- The wearer of a leg prosthesis rests the seat bone on this piece, at the inner rear edge of a plastic socket.
- Made to each wearer's measure, 200 a year.
- Datum: the socket's edge, level over 72 degrees and centred midway between back and inner side. Seen from above, the wall's outside there is a quarter ellipse of 89 mm (front to back) by 79 mm.
- The wall is 4 mm thick. Its edge is a rounded bead that stands 2.4 mm outside the wall. Over the top 14 mm the inner face draws back, by 2 mm at the bead. The wall leans outward as it rises, by 5 to 7 mm over the top 30 mm.
- Inside the wall, a foam lining ends 30.5 mm below the edge.
- A soft pad is glued on top.
- Load: 500 N straight down, at every step, on the inner side of the wall. Pressure under the pad is to stay below 0.25 MPa.
- Sweat and body heat.

Each wearer needs another shape, so I print it in PETG, upside down with the flat top on the bed.

The top is 43 mm wide, from 10 mm outside the wall's outer face to 33 mm inside it, and roughly 85 mm long. With rounded corners that is about 3600 mm². But the load rests on the inner side of the wall, where the top is 29 mm wide and has about 2150 mm². There 500 N gives 0.23 MPa, and the limit is 0.25. An inner edge only 21 mm inside the outer face would leave about 1350 mm² there, and 0.37 MPa. The pad must cover the same area, so I ask its designer to bring its inner edge to 33 mm as well. The wearer tries the wide shelf before it is glued.

The load falls inside the wall, and a plain shelf would bend and peel there. The underside is therefore a deep bracket. It is 29 mm thick at the edge and tapers to 6 mm at 30 mm depth, just above the lining. Its back follows the wall with 0.1 mm for glue, up to 14 mm below the edge. Above that the wall's inner face draws back and the gap grows to 2 mm, so the glue must be a thick epoxy that fills it. A groove takes the bead, and a lip reaches 5 mm down outside, so the piece hooks over the edge and the glue is not its only hold. The top stands 4 mm above the socket's edge, which keeps the bead away from the wearer.

The model, in build123d:

```python
"""Ischial seat, as it stands on the leg: z points up and the socket's edge is at z = 792.

The toe points to -x and the inner side is +y; the middle of the wall's ellipse is at x = -13, y = 0.
Angles round the leg: 0 is the front, 90 the outer side, 180 the back, 270 the inner side.
"""

import math
from bisect import bisect
from functools import cache
from itertools import accumulate
from build123d import *

FOOT = [
    (-179, 33, -179, 25, 6, 7, 0.5, 2),
    (-175, 38, -175, 18, 17, 20, 0.52, 2.3),
    (-167, 40.5, -167, 12, 31, 30, 0.56, 2.6),
    (-152, 42.5, -152, 6.5, 44, 36, 0.6, 3),
    (-130, 45, -130, 2, 54, 38, 0.64, 3.2),
    (-105, 53.5, -104, 0, 56, 38, 0.68, 3.2),
    (-82, 66, -72, 3, 54, 35, 0.7, 3.2),
    (-65, 79, -35, 7, 48, 33, 0.7, 3.2),
    (-53, 88, 3, 9, 44, 32, 0.7, 3.2),
    (-47, 92, 39, 10, 43, 33, 0.66, 2.8),
    (-43.5, 94.5, 61, 19, 41, 33, 0.6, 2.5),
    (-40.5, 97, 68, 41, 38, 33, 0.55, 2.3),
    (-38, 100, 62, 69, 37, 33, 0.52, 2.1),
    (-36, 107, 54, 97, 35, 33, 0.5, 2),
]
LEG = [
    (125, -35, 50, 34, 34), (160, -35, 48, 33, 33), (210, -39, 48, 37, 37), (265, -46, 53, 43, 43),
    (320, -51, 66, 52, 52), (370, -56, 72, 55, 55), (420, -61, 65, 55, 55), (465, -71, 54, 55, 55),
    (505, -79, 48, 56, 56), (555, -82, 54, 62, 62), (610, -91, 65, 71, 69), (665, -97, 72, 78, 73),
    (715, -99, 71, 80, 73), (750, -96, 70, 78, 75), (790, -103, 77, 83, 80), (830, -113, 90, 87, 84),
    (870, -117, 98, 89, 85), (910, -114, 98, 88, 84), (950, -107, 89, 81, 78), (990, -87, 68, 69, 64),
]
TOE_CLEFTS = [(-2, 1.4), (-19, 0.9), (-33, 0.8)]  # y and depth of the hollows between the toes
TOE_ROOT_X = -140
TOE_OUT = 5
AROUND = [270 + 6 * k for k in range(60)]
KNIT = 0.8  # the stocking's thickness
SOCKET_Z = 632
SOCKET_BASE_R = 37
BOWL = 160
BASE_FLARE, BASE_ROUND, BASE_RISE = 25, 16, 45  # it starts as a round cone, which passes into the bowl over the rise
SOCKET_WALL = 4
BRIM_Z = 792
SHELF_ANGLE = 225
SHELF_T, SHELF_DEPTH, SHELF_OUT, SHELF_IN, SHELF_GLUE = 4, 30, 10, -33, 0.1
SHELF = [[(below, -SOCKET_WALL - SHELF_GLUE) for below in (SHELF_DEPTH, 20, 10, 2)], [(0, -2)], [(0, 2.2)], [(1, 3.2)], [(5, 3.2)], [(5, 5.5)], [(0, SHELF_OUT)], [(-SHELF_T, SHELF_OUT)],
         [(-SHELF_T, SHELF_IN + 2), (-2, SHELF_IN + 0.5), (1, SHELF_IN)], [(SHELF_DEPTH, -10)]]
SHELF_SPANS = (70, 60)
SHELF_CORNER = 9
ANKLE_Z = 96


def blend(xs, rows, x):
    """The row at x, on smooth curves through the given rows."""
    k = min(max(bisect(xs, x) - 1, 0), len(xs) - 2)

    def slope(i):
        a, b = max(i - 1, 0), min(i + 1, len(xs) - 1)
        if i in (a, b):
            return [(q - p) / (xs[b] - xs[a]) for p, q in zip(rows[a], rows[b])]
        g, h = xs[i] - xs[a], xs[b] - xs[i]
        return [((m - p) / g * h + (q - m) / h * g) / (g + h) for p, m, q in zip(rows[a], rows[i], rows[b])]

    h = xs[k + 1] - xs[k]
    t = (x - xs[k]) / h
    return [(1 + 2 * t) * (1 - t) ** 2 * a + t * (1 - t) ** 2 * h * p + t * t * (3 - 2 * t) * b + t * t * (t - 1) * h * q
            for a, b, p, q in zip(rows[k], rows[k + 1], slope(k), slope(k + 1))]


def ease(t):
    t = min(max(t, 0), 1)
    return t * t * (3 - 2 * t)


def steps(a, b, most):
    n = max(math.ceil(abs(b - a) / most), 1)
    return [a + (b - a) * k / n for k in range(n + 1)]


def toward(angle):
    return Vector(-math.cos(math.radians(angle)), -math.sin(math.radians(angle)), 0)


ROWS = FOOT + [(front, z, back, z, outer, inner, 0.5, 2) for z, front, back, outer, inner in LEG]
_spans = [max(math.dist(a[:2], b[:2]), math.dist(a[2:4], b[2:4]), math.hypot(a[0] - b[0], a[4] - b[4])) for a, b in zip(ROWS, ROWS[1:len(FOOT) + 1])]
STATIONS = [LEG[0][0] - run for run in accumulate(reversed(_spans))][::-1] + [row[0] for row in LEG]  # above the ankle a station is its height


@cache
def section(station):
    return blend(STATIONS, ROWS, station)


def form(station, angle):
    """A point of the leg's outer form."""
    fx, fz, bx, bz, outer, inner, widest, full = section(station)
    c, s = math.cos(math.radians(angle)), math.sin(math.radians(angle))
    r = 1 if c > 0 else (abs(c) ** full + abs(s) ** full) ** (-1 / full)
    t = widest - r * c * (widest if c > 0 else 1 - widest)
    x, y, z = fx + (bx - fx) * t, -r * s * (outer if s > 0 else inner), fz + (bz - fz) * t
    if x < TOE_ROOT_X:
        z -= ease((TOE_ROOT_X - x) / 20) * ease((fz - bz - 12) / 12) * ease(c) * sum(depth * math.exp(-((y - at) / 4) ** 2) for at, depth in TOE_CLEFTS)
    turn = math.radians(TOE_OUT * ease((ANKLE_Z + 80 - z) / 70))
    return Vector(x * math.cos(turn) - y * math.sin(turn), x * math.sin(turn) + y * math.cos(turn), z)


def normal(surface, station, angle):
    return (surface(station, angle + 0.5) - surface(station, angle - 0.5)).cross(surface(station + 0.5, angle) - surface(station - 0.5, angle)).normalized()


def level(surface, z, angle, out):
    """The point at height z that lies so far outside a surface."""
    n = normal(surface, z, angle)
    return surface(z, angle) + Vector(n.X, n.Y, 0) * (out / (1 - n.Z ** 2))


def bowl(z, angle):
    """The socket's outside: the form of the hip, drawn in below to the round base."""
    base, rise = toward(angle) * SOCKET_BASE_R + Vector(0, 0, z), z - SOCKET_Z
    cone = base + toward(angle) * rise * math.tan(math.radians(BASE_FLARE))
    cup = base + (level(form, z, angle, -KNIT) - base) * (1 - max(1 - rise / BOWL, 0) ** 2.2)
    return cone + (cup - cone) * ease((rise - BASE_ROUND) / BASE_RISE)


def ring(point):
    points = [point(a) for a in AROUND]
    return Wire([Edge.make_spline(points + points[:1], parameters=list(range(len(AROUND) + 1)))])


def sewn(faces):
    solid = Solid(Shell(faces))
    return solid if solid.volume > 0 else Solid(Shell([-face for face in faces]))


def hull(*runs, closed=False):
    """The solid inside runs of rings: each run is one smooth loft, straight bands join them, and the ends are capped or meet."""
    faces = [face for run in runs if len(run) > 1 for face in Shell.make_loft(run).faces()]
    for a, b in zip(runs, runs[1:] + runs[:1] * closed):
        if a[-1] is not b[0]:
            faces += Shell.make_loft([a[-1], b[0]], ruled=True).faces()
    for end in () if closed else (runs[0][0], runs[-1][-1]):
        faces.append(Face(end))
    return sewn(faces)


def shelf_outline(grown):
    """The shelf seen from above, so much wider on both long sides."""
    outer, inner = ([tuple(level(bowl, BRIM_Z + SHELF_T, a, out))[:2] for a in steps(SHELF_ANGLE - span / 2, SHELF_ANGLE + span / 2, 8)]
                    for span, out in zip(SHELF_SPANS, (SHELF_OUT + grown, SHELF_IN - grown)))
    with BuildSketch() as shape:
        with BuildLine():
            Spline(*outer)
            Line(outer[-1], inner[-1])
            Spline(*inner[::-1])
            Line(inner[0], outer[0])
        make_face()
        fillet(shape.vertices(), SHELF_CORNER + grown)
    return shape.sketch.face()


hoop = hull(*[[ring(lambda a: level(bowl, BRIM_Z - below, a, out)) for below, out in run] for run in SHELF], closed=True)
plan = Pos(0, 0, BRIM_Z) * shelf_outline(1.5)
with BuildPart() as seat:
    add(hoop)
    extrude(plan, 2 * SHELF_DEPTH, both=True, mode=Mode.INTERSECT)

result = seat.part
```
